A 40 litre chemical tank for a spraying drone. Millimetres; z from the ground, y forward, x = 0 in the middle.

- Rests on three weighing cells with 36 mm round platens, flat over the middle 27 mm, tops at (±170, −22, 660) and (0, 264, 584). Nothing else may carry weight.
- Side beams: inner faces at x = ±157, tops at z = 622 where y = 0, rising 13° toward the rear.
- Battery behind y = −65. Frame in front of y = 286 up to z = 606; above that, a radar at y = 354. Below z = 570 the frame also reaches back along the beams to y = 230, outboard of x = ±152, and a 30 mm wide shelf under the front cell reaches back to y = 250.
- M8 keeper screws at y = 110, z = 585 point inward to x = ±139. They must stop the tank lifting out, yet not touch it in use.
- Filler neck: 89 outside, 76 bore, top at (−66, 10, 812), for a quarter-turn cap.
- Outlet: 42 mm stub, 34 bore, facing down at (0, 10, 288), for welding.
- Flow meter: four M4 screws at x = ±42, z = 394 and 462, on the rear face at y = −28.
- Landings double the weight. 30,000 a year.

The room is narrow between the beams and wide above them, so the tank is a stack of three bodies: a head about 416 mm wide over the beams, a waist of 302 mm that clears them by 6 mm a side, and a sump that falls to the outlet.

HDPE stands up to the chemicals and welds to the outlet. Rotational moulding gives an even 3 mm wall, also in the recessed seats over the platens, where blowing would stretch it thin. The liquid's middle lies near y = 110, so in a hard landing the front platen takes the largest share: with the tank's own 2 kg, 42 kg x 2 x 9.81 x 132 / 286 = 380 N. The seat's front edge is rounded from y = 274 on, so 529 of the flat's 573 mm² bear, at 0.72 MPa.

The mould parts at y = 10, through neck and outlet, with faces along the pull leaning 1 to 1.5°. Only the flat ends of neck and stub have no draft; they shrink clear of the mould as they cool. Slots in the flanks take the keeper screws and let the tank rise 2 mm before they catch it, so weighing is undisturbed.

Two round beads on the neck take the cap's quarter turn. Closed brass inserts are moulded in for the meter, so its screws don't pierce the wall. Filler and outlet are cut open afterwards.

The model, in build123d:

```python
"""Tank."""

from math import radians, tan
from types import SimpleNamespace
from build123d import *

DRAFT = 1
SIDES = (1, -1)
FRONT = SimpleNamespace(way=1, origin=(195, 358, 519), heading=29, droop=1.5, length=715, lean=8.5, twist=-9,
                        floor=462, rim=570, inner=292, outer=470, half=118, leg_y=330, seal=14,
                        ears=[(100, 478), (210, 300)], pillar_x=60, board=(200, 140), board_y=378,
                        posts=[(93, 63), (93, 0), (93, -63)], ports=[(120, 420, 16)])
BEAM_X, BEAM_Y, BEAM_Z, BEAM_SLOPE = 170, 38.5, 586.5, 13
BEAM_W = 25.4
CELL_Y = -22
CELL_Z = 646
CELL_H = 14
FRONT_CELL_Y = 264
KEEPER_Y = 110
KEEPER_UP = 15
KEEPER_PLAY = 2
TANK_PART, TANK_WALL, TANK_DRAFT, SUMP_BACK = 10, 3, 1.5, -28
TANK_HEAD = (25, [((0, 10, 755), (0, 0, 1)), ((0, 120, 752), (0, 1, 8)), ((208, 10, 0), (1, 0, 0)), ((0, -60, 0), (0, -1, 0)),
                  ((205, 172, 0), (7, 4, 0)), ((0, 345, 0), (0, 1, 0)), ((0, 10, 633), (0, 0, -1))])
TANK_WAIST = (30, [((0, 10, 720), (0, 0, 1)), ((151, 10, 0), (1, 0, 0)), ((0, -56, 0), (0, -1, 0)), ((0, 280, 0), (0, 1, 0)),
                   ((145, 245, 0), (1, 1, 0)), ((0, 10, 470), (0, 0, -1)), ((0, -56, 515), (0, -1, -1))])
TANK_SUMP = (36, [((0, 10, 600), (0, 0, 1)), ((145, 10, 0), (1, 0, 0)), ((0, SUMP_BACK, 0), (0, -1, 0)), ((0, 274, 0), (0, 1, 0)),
                  ((139, 232, 0), (1, 1, 0)), ((0, 10, 308), (0, 0, -1)), ((0, 135, 308), (0, 1, -1))])
NOTCH_Y, GROOVE_Y, GROOVE_HALF, SEAT_R, TANK_ROUND, TANK_BLEND = -2.5, 244.5, 20.5, 4, 6, 2
KEEPER_SLOT, KEEPER_FLOOR, KEEPER_FROM = 22, 135, 85
STEP_Y, STEP_X, STEP_TOP = 75, 137, 440
NECK_X, NECK_D, NECK_BORE, NECK_Z, NECK_TOP = -66, 89, 76, 786, 812
NECK_LUG_R = 10
NECK_LUG_ARC = 18
NECK_LUG_OUT = 3.9
NECK_LUG_UP = 7.6
CAP_WALL = 3
CAP_H = 30
FOAM_T = 4
PORT_D = 42
PORT_BORE = 34
PORT_REACH = 40
PUMP_Z = 248
METER_Z = 428
INSERT_D, INSERT_L = 12, 8
METER_SCREWS = [(x * 42, z * 34) for x in SIDES for z in SIDES]


def beam_z(y):
    return BEAM_Z - (y - BEAM_Y) * tan(radians(BEAM_SLOPE))


def spot(place, x=0, y=0, z=0):
    return list((place * Pos(x, y, z)).position)


def way(place, x=0, y=0, z=0):
    return list((Vector(*spot(place, x, y, z)) - place.position).normalized())


def on_x(x):
    return Plane.YZ.offset(x).location


def on_y(y):
    """Sketches lie in x and z, and grow toward -y."""
    return Plane.XZ.offset(-y).location


def on_z(z):
    return Pos(0, 0, z)


FLIP = Rot(X=180)
OUTWARD = [Rot(Y=90), Rot(Y=-90)]
KEEPERS = [Pos(side * BEAM_X, KEEPER_Y, beam_z(KEEPER_Y) + KEEPER_UP) * out * on_z(BEAM_W / 2) for side, out in zip(SIDES, OUTWARD)]
CAP = Pos(NECK_X, TANK_PART, NECK_TOP + FOAM_T + CAP_WALL - CAP_H)
OUTLET = Pos(0, TANK_PART, PUMP_Z)
PORTS = [OUTLET * turn * on_z(PORT_REACH) for turn in (*OUTWARD, Location(), Rot(X=90))]  # of the fitting welded on below: two for pumps, the tank's (the one used here), a drain
METER = Pos(0, 0, METER_Z) * on_y(SUMP_BACK)


def outline(points, radius=0):
    area = sum(a[0] * b[1] - a[1] * b[0] for a, b in zip(points, points[1:] + points[:1]))
    with BuildSketch() as sketch:
        Polygon(*(points if area > 0 else points[::-1]), align=None)
        if radius:
            fillet(sketch.vertices(), radius)
    return sketch.sketch


def oblong(wide, high, radius=0, at=(0, 0)):
    return outline([(at[0] + x * wide / 2, at[1] + y * high / 2) for x, y in ((1, 1), (-1, 1), (-1, -1), (1, -1))], radius)


def disc(diameter, at=(0, 0)):
    with BuildSketch() as sketch:
        with Locations(at):
            Circle(diameter / 2)
    return sketch.sketch


def prism(sketch, place, height, draft=0, edge=0):
    """The sketch extruded from a place, narrowing by the draft; edge rounds its far end."""
    with BuildPart() as solid:
        extrude(sketch, abs(height), dir=(0, 0, 1), taper=draft)
        if edge:
            fillet(solid.edges().group_by(Axis.Z)[-1], edge)
        if height < 0:
            mirror(about=Plane.XY, mode=Mode.REPLACE)
    return place * solid.part


def pad(*sizes, **more):
    add(prism(*sizes, **more))


def pocket(*sizes, **more):
    add(prism(*sizes, **more), mode=Mode.SUBTRACT)


def turned(profile, place=Location()):
    """A profile of (radius, z) revolved about a place's Z."""
    with BuildPart() as solid:
        revolve(Plane.XZ * outline(profile), Axis.Z)
    return place * solid.part


def cut(*solids):
    for solid in solids:
        add(solid, mode=Mode.SUBTRACT)


def hole(place, d, depth, **more):
    """A drilled hole that starts at a place and runs down its Z."""
    return dict(at=spot(place), along=way(place, z=-1), d=d, depth=depth, **more)


def drill(holes):
    tools = []
    for h in holes:
        r, depth = h.get("ream", h["d"]) / 2, h["depth"]
        profile = [(r, depth), (0, depth + 0.6 * r), (0, 0)]
        profile += [(h["tap"] / 2, 0), (h["tap"] / 2, h["tap_depth"]), (r, h["tap_depth"])] if "tap" in h else [(r, 0)]
        tools.append(turned(profile, Plane(tuple(h["at"]), z_dir=tuple(h["along"])).location))
    add(tools, mode=Mode.SUBTRACT)


def rounded_body(radius, facets, wall):
    """A block trimmed by facets, with all edges round; facets along the mould's pull lean away from its parting."""
    lean = tan(radians(TANK_DRAFT))
    with BuildPart() as body:
        with Locations((0, 100, 500)):
            Box(700, 700, 700)
        for (x, y, z), (i, j, k) in facets:
            for side in SIDES if i else (1,):
                for along in (j,) if j else (lean, -lean):
                    split(bisect_by=Plane((side * x, y, z), z_dir=(side * i, along, k)).offset(-radius), keep=Keep.BOTTOM)
        offset(amount=radius - wall, kind=Kind.ARC)
    return body.part


def sharp_edges(part):
    faces = {}
    for face in part.faces():
        for edge in face.edges():
            faces.setdefault(edge, []).append(face.normal_at(edge @ 0.5))
    return ShapeList(edge for edge, normals in faces.items() if normals[0].get_angle(normals[-1]) > 3).sort_by(SortBy.LENGTH, reverse=True)


def neck_lug(wall):
    """A short, round bead that the cap's lug turns under."""
    middle = CAP * Pos(0, 0, CAP_WALL + NECK_LUG_UP)
    ends = [middle * Rot(Z=90 + side * NECK_LUG_ARC / 2) * Pos(NECK_D / 2 + NECK_LUG_OUT - NECK_LUG_R, 0) for side in SIDES]
    with BuildPart() as lug:
        pad(disc(2 * (NECK_LUG_R - wall)), Pos(ends[0].position) * on_x(0), (ends[1].position - ends[0].position).length)
        with Locations(*(Pos(end.position) * on_x(0) for end in ends)):
            Sphere(NECK_LUG_R - wall)
    return lug.part


def tank_form(wall=0):
    """The tank's outside; with a wall, the room inside it."""
    neck, port, filler = NECK_D / 2 - wall, PORT_D / 2 - wall, Pos(NECK_X, TANK_PART)
    lug = neck_lug(wall)
    with BuildPart() as form:
        add(rounded_body(*TANK_HEAD, wall))
        roof = CELL_Z + CELL_H + wall + (CELL_Y + 80) * tan(radians(DRAFT))
        pocket(oblong(500, 80, 0, (0, roof - 40)), on_y(-80), -80 - NOTCH_Y - wall, DRAFT, edge=SEAT_R + wall)  # seat of the two rear load cells
        fillet(sharp_edges(form.part), TANK_ROUND - wall)
        for body in (TANK_WAIST, TANK_SUMP):
            add(rounded_body(*body, wall))
            fillet(sharp_edges(form.part), TANK_BLEND + wall)
        roof = FRONT.rim + CELL_H + wall + (300 - FRONT_CELL_Y) * tan(radians(DRAFT))
        pocket(oblong(2 * (GROOVE_HALF + wall), 240, SEAT_R + 1.5 + wall, (0, roof - 120)), on_y(300), 300 - GROOVE_Y + wall, DRAFT, edge=SEAT_R + wall)  # seat of the front one
        sill = KEEPERS[0].position.Z - 4 - KEEPER_PLAY - (300 - KEEPER_Y) * tan(radians(DRAFT))
        for side in SIDES:
            for floor, low, high, start in ((KEEPER_FLOOR, sill, sill + KEEPER_SLOT + 7, KEEPER_FROM), (STEP_X, 280, STEP_TOP, STEP_Y)):  # the keeper screw's slot, and the step in the sump's flank
                floor -= (300 - start) * tan(radians(DRAFT))
                pocket(oblong(60 + 2 * wall, high - low + 2 * wall, 8 + wall, (side * (floor + 30), (low + high) / 2)), on_y(300), 300 - start + wall, DRAFT, edge=3 + wall)
        fillet(sharp_edges(form.part), TANK_ROUND - wall)
        add(turned([(0, 715), (neck + 21, 715), (neck + 18, 760 - 0.4 * wall), (neck + 3, NECK_Z - 10 - 0.4 * wall), (neck, NECK_Z), (0, NECK_Z)], filler))
        pad(disc(2 * neck), filler * on_z(NECK_Z), NECK_TOP - wall - NECK_Z, edge=wall / 2)
        pad(disc(2 * port), PORTS[2] * on_z(wall + 40) * FLIP, 40, edge=wall / 2)
        fillet([edge for edge in sharp_edges(form.part) if PUMP_Z + PORT_REACH + 5 < edge.center().Z < 757], TANK_BLEND + wall)
        fillet(form.edges().filter_by_position(Axis.Z, NECK_Z - 1, NECK_Z + 1), 5 + wall)
        add([lug, lug.rotate(Axis(filler), 180)])
        for at in METER_SCREWS:
            pocket(disc(INSERT_D + 2 * wall, at), METER, -INSERT_L - wall, edge=2.5 + wall)  # moulded-in inserts
            if wall:
                pocket(disc(INSERT_D + 5 * wall, at), METER, -2 * wall, 45)  # the melt gathers round them
    return form.part


def tank_holes():
    return [hole(PORTS[2] * FLIP, PORT_BORE, TANK_WALL + 2), hole(Pos(NECK_X, TANK_PART, NECK_TOP), NECK_BORE, TANK_WALL + 2)]


with BuildPart() as tank:
    add(tank_form())
    cut(tank_form(TANK_WALL))
    drill(tank_holes())

result = tank.part
```
